- Axle of the roller by which a trip latch holds a circuit breaker closed.
- Datum: the inner face of the latch arm, measured toward the cheek opposite.
- Latch arm: 6 mm thick, with a 9 mm hole. Cheek: from 12.4 to 16.4 mm, with a 12 mm hole. Both are already welded to the main shaft, and the pin goes in from the cheek's side.
- Roller: runs on a needle bush 10 × 14 × 12 mm without an inner ring, so the needles roll on the pin itself.
- Load: 2.3 kN across the pin at rest, and an estimated 5 kN as the latch lands. The pin must neither turn nor creep sideways.
- Room: a fixed plate stands 1.8 mm beyond the cheek's outer face, and the pin swings past it.
- Indoors, up to 40 °C, greased for life.
- 2,000 a year.

Since the pin enters from one side, its diameters grow in that order: 9 mm in the arm, 10 under the needles, 12 in the cheek. Each seat has 0.03 mm of press and grips only over the last few millimetres. A square edge would shave the holes and cost press, so each seat begins with a lead 0.5 mm long at 15°.

The step from 9 to 10 mm stops against the arm's inner face. The press holds it there, and a clip in a 7 mm groove behind the arm keeps the pin from coming out should the press ever slip. The groove leaves the 0.9 mm clip only 0.05 mm, but 6 mm plate can be 0.3 mm thicker, and with a groove that started exactly 6 mm behind the datum the clip then wouldn't go in. So the groove starts 6.3 mm behind the datum. On plate 0.3 mm thin the clip then stops the pin only after 0.65 mm, so the press must keep it from creeping. At 140 MPa, where the arm's eye starts to yield, and a friction of 0.1, the 4.2 mm of the 9 mm seat between its lead and its relief grip with 0.1 × 140 × π × 9 × 4.2 = 1.7 kN. The roller's side thrust is at most about 0.1 × 5 = 0.5 kN. At the other end the pin finishes flush with the cheek, clear of the fixed plate.

Take 5 kN spread over the 12 mm bush, with supports at mid-arm and mid-cheek, 17.4 mm apart. The moment is 2,500 × (8.7 − 3) = 14 N m, and a 10 mm round has 98 mm³: 145 MPa.

Needles need a hard track and the landing blow a tough core, hence 16MnCr5, turned from bar and case-hardened. Journal and seats are ground. A relief 1.3 mm wide beside the large shoulder lets the wheel run out. At the small shoulder the wheel would otherwise leave a fillet that keeps the step off the arm, so the 9 mm seat has a relief there too, 1.3 mm wide and 0.3 mm deep. Its 8.4 mm round has 58 mm³ and carries 2,500 × 3 = 7.5 N m: 129 MPa. The pin is blackened.

The part in CadQuery (millimetres):

```python
"""Trip roller pin. Pressed into latch arm and latch cheek; its shoulder and a clip keep it there."""

import cadquery as cq

PRESS = 0.03
END_PLAY = 0.2
E_CLIP = {3.2: (7, 0.6), 4: (9, 0.7), 7: (14, 0.9), 9: (18.5, 1.1)}  # DIN 6799, by groove: outside, thickness
RELIEF_W = 1.3
RELIEF_DEPTH = 0.3
SEAT_LEAD = 0.5, 0.134  # length and depth, at 15 degrees
LATCH_ARM_T = 6
ARM_OVER = 0.3  # by which the arm's plate can be too thick
LATCH_CHEEK_T = 4
NEEDLE_W = 12
ROLLER_PIN_D = 10
TRIP_SEAT_D = 9
TRIP_JOURNAL_D = ROLLER_PIN_D - 0.005
TRIP_HEAD_D = 12
TRIP_CLIP = 7


def steps(start, *lengths, lead=0.5):
    """Half the section of a stepped shaft from height start: (diameter, up to height), with chamfered ends.
    A press seat also names its lead."""
    corners, low = [], start
    for d, high, *seat_lead in lengths:
        for length, depth in seat_lead:
            corners.append((d / 2 - depth, low))
            low += length
        corners += [(d / 2, low), (d / 2, high)]
        low = high
    (r0, z0), (r1, z1) = corners[0], corners[-1]
    corners = [(r0 - lead, z0), (r0, z0 + lead), *corners[1:-1], (r1, z1 - lead), (r1 - lead, z1)]
    return cq.Workplane("XZ").polyline([(0, z0), *corners, (0, z1)]).close()


def groove(d, start, width, outside=25):
    return cq.Workplane("XY", origin=(0, 0, start)).circle(outside / 2).circle(d / 2).extrude(width)


def relief(d, shoulder, way):
    """The grinding wheel's run-out on a round that lies on the side way of its shoulder."""
    return groove(round(d) - 2 * RELIEF_DEPTH, shoulder, way * RELIEF_W)


def clip_groove(size, face, way):
    """The groove for an E-clip that stands against a face, on the side way."""
    return groove(size, face, way * (E_CLIP[size][1] + 0.05))


journal = NEEDLE_W + 2 * END_PLAY
pin = (
    steps(
        -LATCH_ARM_T - 3,
        (TRIP_SEAT_D - 0.5, -LATCH_ARM_T),
        (TRIP_SEAT_D + PRESS, 0, SEAT_LEAD),
        (TRIP_JOURNAL_D, journal),
        (TRIP_HEAD_D + PRESS, journal + LATCH_CHEEK_T, SEAT_LEAD),
    )
    .revolve(360, (0, 0, 0), (0, 1, 0))
    .cut(relief(TRIP_JOURNAL_D, journal, -1))
    .cut(relief(TRIP_SEAT_D, 0, -1))
    .cut(clip_groove(TRIP_CLIP, -LATCH_ARM_T - ARM_OVER, -1))
)

result = pin
```
